Closes the front of a small air cylinder, guides its rod and carries the outward stop. Distances run inward from the face that the retaining ring holds.
- Rod: 9.96 mm, sliding at up to 500 mm/s in dry air; side loads are guided elsewhere.
- Housing: 22 mm seat with its step at 3.2 mm, then a 20 mm bore, fully round from 4.2 mm.
- Retaining ring: 1 mm thick; its lugs reach in to a 14.6 mm circle. The housing's front is 2.5 mm ahead of the datum.
- Seals: rod lip ring 10 x 14 x 2.8 mm; O-ring 18 x 1 mm.
- Rubber stop ring: 17 x 13 x 2 mm, with an inner tongue 0.6 mm thick and 12 mm in bore. Its struck face lies at 9 mm.
- A 1.5 mm air hole enters from the side at 8 mm and must stay open.
- 1.3 kN outward at every stroke; only common metal grades available.
- 20,000 a year.

With no bearing alloy to hand, I turn it from 6061-T6 and hard anodise it, so the rod runs on the coat in a 10 mm bore with 0.04 mm of play. The lip ring sits in a 14 mm groove, with about 3 mm of guide on each side. A 13 mm boss carries the guide 2 mm forward and passes inside the ring's lugs with 0.8 mm to spare, or 0.3 mm at its rounded root.

The flange is 3 mm thick. That leaves 0.2 mm to the housing's step, so the collar can be pushed down while the ring springs in. The O-ring's groove is 18.4 mm at its root, which squeezes the 1 mm cord by a fifth.

The spigot ends at 7 mm, clear of the air hole. Beyond it a 12.8 mm hub with a 12 mm groove holds the stop ring by its tongue. The hub ends at 8.2 mm, 0.8 mm short of the struck face, so rubber takes the blow before metal.

The part in build123d (millimetres):

```python
"""Collar. Rod guide and front stop. Its origin is on the face that the retaining ring holds."""

from build123d import *

BORE_D = 20
ROD_D = 10
EDGE = 0.3  # lead-ins and broken edges
SEAT_D = 22
SEAT_DEPTH = 5.7
RING_GROOVE_AT = 1.5
RING_T = 1
BUMPER_T = 2
BUMPER_PROUD = 0.8  # over its hub, so that metal never strikes metal
HUB_D, HUB_GROOVE_D, HUB_GROOVE_W = 12.8, 12, 0.7
HUB_H = BUMPER_T - BUMPER_PROUD
COLLAR_AT = RING_GROOVE_AT + RING_T  # air presses the ring against the groove's front flank
FRONT_STOP_AT = 11.5  # the face of the collar's bumper
COLLAR_LENGTH = FRONT_STOP_AT - BUMPER_PROUD - COLLAR_AT
COLLAR_FLOAT = 0.2  # pushed down to its step, the collar leaves the ring room to spring in
FLANGE_T = SEAT_DEPTH - COLLAR_FLOAT - COLLAR_AT
COLLAR_PLAY, FLANGE_PLAY = 0.08, 0.12
BOSS_D, BOSS_H, BOSS_R = 13, 2, 0.5
GASKET_GROOVE_AT, GASKET_GROOVE_D, GASKET_GROOVE_W = 4.6, 18.4, 1.4
ROD_GROOVE_AT, ROD_GROOVE_D, ROD_GROOVE_W = 1.6, 14, 3.2  # for a 10 x 14 lip ring


def half_section(*points):
    """A closed outline of (diameter, z) points, to revolve about z."""
    with BuildSketch(Plane.XZ) as sketch:
        Polygon(*[(d / 2, z) for d, z in points], align=None)
    return sketch.sketch


def round_edges(shape, z, *diameters):
    """The circles of these diameters at height z."""
    return shape.edges().filter_by(GeomType.CIRCLE).filter_by(
        lambda edge: abs(edge.arc_center.Z - z) < 1e-4 and any(abs(2 * edge.radius - d) < 1e-4 for d in diameters))


def hub_outline(seat):
    """(diameter, z) points of a bumper's hub, from its seat through the groove to the lead-in on its lip."""
    lip, end = seat + HUB_GROOVE_W, seat + HUB_H
    return (HUB_GROOVE_D, seat), (HUB_GROOVE_D, lip), (HUB_D, lip), (HUB_D, end - EDGE), (HUB_D - 2 * EDGE, end)


flange, spigot = SEAT_D - FLANGE_PLAY, BORE_D - COLLAR_PLAY
seat = COLLAR_LENGTH - HUB_H
with BuildPart() as collar:
    revolve(half_section(
        (ROD_D, EDGE - BOSS_H), (ROD_D + 2 * EDGE, -BOSS_H), (BOSS_D - 2 * EDGE, -BOSS_H), (BOSS_D, EDGE - BOSS_H), (BOSS_D, 0),
        (flange - 2 * EDGE, 0), (flange, EDGE), (flange, FLANGE_T), (spigot, FLANGE_T),
        (spigot, seat - EDGE), (spigot - 2 * EDGE, seat), *hub_outline(seat),
        (ROD_D + 2 * EDGE, COLLAR_LENGTH), (ROD_D, COLLAR_LENGTH - EDGE)), Axis.Z)
    fillet(round_edges(collar, 0, BOSS_D), BOSS_R)
    with BuildSketch(Plane.XY.offset(GASKET_GROOVE_AT)):
        Circle(SEAT_D / 2)
        Circle(GASKET_GROOVE_D / 2, mode=Mode.SUBTRACT)
    extrude(amount=GASKET_GROOVE_W, mode=Mode.SUBTRACT)
    with BuildSketch(Plane.XY.offset(ROD_GROOVE_AT)):
        Circle(ROD_GROOVE_D / 2)
    extrude(amount=ROD_GROOVE_W, mode=Mode.SUBTRACT)

result = collar.part
```
